- Holds four finger drives side by side in a palm, lets the fingers give sideways, and brings them back together.
- Datum: coupling joint plane (x, toward the fingertips), forearm axis (y, toward the thumb), underside of the chassis plate (depth).
- Drive tubes, 13.6 mm across. Swing centres (x, y, depth): 105.9, 32.8, 11.5; 106.9, 13.2, 13.5; 102.4, -5.9, 13.0; 94.4, -24.8, 9.0.
- At rest the tubes fan by up to 4°; they swing by up to 6°.
- Each drive has a 7 mm wide horn above the tube and a 5 mm one below, turning on pins at these centres. The pins carry the load; this part only restores.
- A clamp bar lies at depth 22.5. At the pins, pads 7 mm wide stand up to 4.6 mm high on it and hang up to 4.7 mm from the chassis plate, to meet the horns. Three pillars, 3.5 mm across, pass at (106.5, 23.1), (104.5, 3.7) and (98.5, -15.4).
- Grease and damp are possible. 300 needed yearly.

Since pins take the load, the job left is a soft spring between four tubes. One block of chloroprene rubber does it and stands grease better than natural rubber.

The bores are 13.4 mm, so they grip the 13.6 mm tubes. They are moulded parallel although the tubes fan out. The stretched rubber therefore always presses the fingers together. About 6 mm of rubber between neighbouring bores, pierced by the pillar holes, shears and squeezes as a finger spreads.

The block is 11.5 mm long and centred on the pins, where the tubes move least. At the pins, notches leave 0.7 mm or more beside the horns. Outside the end tubes the wall is only 1.1 mm, which saves palm width.

It is pressed in a two-part mould; one slide with four pins forms the bores, which is possible because they are parallel.

CAD program (FreeCAD, mm):

```python
"""Drive mount.

x runs from the coupling joint plane toward the elbow, so the brief's x is -x here; y is the same.
z points out of the palm, and the underside of the chassis plate is at z = 2: depth is 2 - z.
"""

import math

import FreeCAD as App
import Part
from FreeCAD import Vector

FAR = 150  # length of a cut that goes right through
SIDES = (1, -1)
FINGERS = {  # knuckle centre, fan, roll
    "index": ((-125, 33, 0), -1.5, -2),
    "middle": ((-126, 13.5, -2), -1, 0),
    "ring": ((-121.5, -6.2, -1.5), 1.5, 1),
    "little": ((-113.5, -25.5, 2.5), 4, 4),
}
MODULE = 0.5
TEETH = 26
WORM_D = 6
WORM_Z = -(MODULE * TEETH + WORM_D) / 2
HORN_W = 7
HORN_Z = (-2.6, -0.8)
LOWER_HORN_Z = tuple(2 * WORM_Z - z for z in HORN_Z)
TUBE_D = 13.6
MOUNT, MOUNT_WALL, MOUNT_GRIP, MOUNT_FLOOR = (13.4, 24.9), 1, 0.2, -20.5  # the rubber mount, measured back from each knuckle
SPREAD_BACK = sum(MOUNT) / 2
HORN_ROOM = 0.7
PLATE_Z = (2, 5.5)
CLAMP_SCREWS = [(-106.5, 23.1), (-104.5, 3.7), (-98.5, -15.4)]
PILLAR_D = 3.5
BAR_FLAT = (-19.5, 27)
MOUNT_R = 3


def polar(radius, angle):
    return radius * math.cos(math.radians(angle)), radius * math.sin(math.radians(angle))


def bearing_of(a, b):
    return math.degrees(math.atan2(b[1] - a[1], b[0] - a[0]))


def spot(place, *point):
    return tuple(place.multVec(Vector(*point)))


KNUCKLES = [
    App.Placement(Vector(*centre), App.Rotation(Vector(0, 0, 1), 180 + fan) * App.Rotation(Vector(1, 0, 0), roll))
    for centre, fan, roll in FINGERS.values()
]


def belt(circles):
    """The outline round circles (centre, radius) in the YZ plane, listed anticlockwise."""
    pairs = list(zip(circles, [*circles[1:], circles[0]]))
    normals = [bearing_of(a, b) - math.degrees(math.acos((r - s) / math.dist(a, b))) for (a, r), (b, s) in pairs]

    def on(centre, radius, angle):
        y, z = polar(radius, angle)
        return Vector(0, centre[0] + y, centre[1] + z)

    edges = []
    for k, (this, following) in enumerate(pairs):
        start, sweep_angle = normals[k - 1], (normals[k] - normals[k - 1]) % 360
        edges.append(Part.Arc(on(*this, start), on(*this, start + sweep_angle / 2), on(*this, normals[k])).toShape())
        edges.append(Part.LineSegment(on(*this, normals[k]), on(*following, normals[k])).toShape())
    return Part.Face(Part.Wire(edges))


def block(xs, ys, zs):
    return Part.makeBox(*(abs(b - a) for a, b in (xs, ys, zs)), Vector(min(xs), min(ys), min(zs)))


def behind_knuckles(back, half=TUBE_D / 2 + 0.5):
    """A stepped line across the palm, so far behind each knuckle, from the thumb's side on."""
    return [spot(k, -back, side * half, WORM_Z)[:2] for k in KNUCKLES for side in (-1, 1)]


def widened(line, more):
    return [(line[0][0], line[0][1] + more), *line[1:-1], (line[-1][0], line[-1][1] - more)]


SPREAD_AXES = [spot(k, -SPREAD_BACK, 0, WORM_Z) for k in KNUCKLES]
SPREAD_PINS = [spot(k, -SPREAD_BACK, 0, sum(HORN_Z) / 2) for k in KNUCKLES]
BAR_PADS = [spot(k, -SPREAD_BACK, 0, sum(LOWER_HORN_Z) / 2) for k in KNUCKLES]
PILLAR_L = PLATE_Z[0] - MOUNT_FLOOR


def mount_block():
    index, little = [(SPREAD_AXES[k][1:], TUBE_D / 2 + MOUNT_WALL) for k in (0, -1)]
    tops = [((y, PLATE_Z[0] - 2), 2) for y in (index[0][0] - 1, little[0][0] + 1)]
    profile = belt([index, *tops, little, *(((y, MOUNT_FLOOR + MOUNT_R), MOUNT_R) for y in BAR_FLAT)])
    body = profile.extrude(Vector(-FAR, 0, 0))

    line = [*widened(behind_knuckles(MOUNT[0]), 5), *widened(behind_knuckles(MOUNT[1], TUBE_D / 2 + MOUNT_WALL), 5)[::-1]]
    points = [Vector(x, y, -FAR) for x, y in line]
    steps = Part.Face(Part.makePolygon([*points, points[0]])).extrude(Vector(0, 0, 2 * FAR))
    body = body.common(steps)

    for side, horns in zip(SIDES, (SPREAD_PINS, BAR_PADS)):  # notches for the horns and their pads
        for (x, y, _), (*_, z) in zip(horns, SPREAD_AXES):
            body = body.cut(block(
                (x - HORN_W - HORN_ROOM, x + HORN_W / 2 + HORN_ROOM / 2),
                (y - HORN_W / 2 - HORN_ROOM, y + HORN_W / 2 + HORN_ROOM),
                (z + 2 * side, FAR * side),
            ))
    return body


part = mount_block()
for x, y, z in SPREAD_AXES:  # the bores are parallel, and press the fanned drives together
    part = part.cut(Part.makeCylinder((TUBE_D - MOUNT_GRIP) / 2, 2 * SPREAD_BACK, Vector(x - SPREAD_BACK, y, z), Vector(1, 0, 0)))
for x, y in CLAMP_SCREWS:
    part = part.cut(Part.makeCylinder(PILLAR_D / 2, PILLAR_L, Vector(x, y, MOUNT_FLOOR)))

result = part.removeSplitter()
Part.show(result)
```
